In a camera head's worm drive a ball bearing, 19 mm across and 6 wide, lies flush in the face of a bracket 35 mm wide, and this part keeps it there against the worm's thrust. From the bearing's axis, two M3 threads in the bracket lie 13 mm to either side, and an M5 nut, 9.2 mm over its corners, turns on the shaft just outside the bearing; the inner ring reaches 10.2 mm diameter and the outer ring starts at 10.6. The wheel's peak torque of 3 N·m at 26 mm radius pushes outward with 115 N, the place is dry and closed, and each year takes 80.

Only the outer ring may be touched, since the inner ring and the nut turn. A flat plate with a 14 mm hole does this: it clears the nut by more than 2 mm and bears on the ring from 14 to 19 mm diameter.

I laser-cut it from 1.9 mm 5052-H32 and tumble it to take off the burr that would tilt the ring. It measures 35 × 21 mm, the bracket's width by a little more than the bearing, with 3.4 mm holes for the two M3 screws.

Half the thrust, 57.5 N, acts on each half of the ring, about 5.3 mm from the middle, and is held by a screw at 13 mm. The moment in the middle is 57.5 × 7.7 = 443 N·mm. There the hole leaves 7 mm of width with a modulus of 4.2 mm³, so the stress is about 105 MPa, against a yield near 190.

The model, in FreeCAD:

```python
"""Bearing keeper. Clamps the outer ring of the worm's bearing and takes the worm's thrust."""

import FreeCAD as App
import Part
from FreeCAD import Vector

THIN = 1.9
CLEAR = {2: 2.4, 3: 3.4, 4: 4.5, 5: 5.5, 6: 6.6, 8: 9}
NEMA = 35
KEEPERS = [(-13, 0), (13, 0)]
WORM_OPENING = 14

keeper = Part.makeBox(NEMA, 21, THIN, Vector(-NEMA / 2, -21 / 2, 0))
corners = [e for e in keeper.Edges if e.BoundBox.ZLength > THIN / 2]
keeper = keeper.makeFillet(3, corners)

holes = [Part.makeCylinder(WORM_OPENING / 2, THIN + 2, Vector(0, 0, -1))]
for x, y in KEEPERS:
    holes.append(Part.makeCylinder(CLEAR[3] / 2, THIN + 2, Vector(x, y, -1)))
keeper = keeper.cut(holes)

result = keeper
Part.show(result)
```
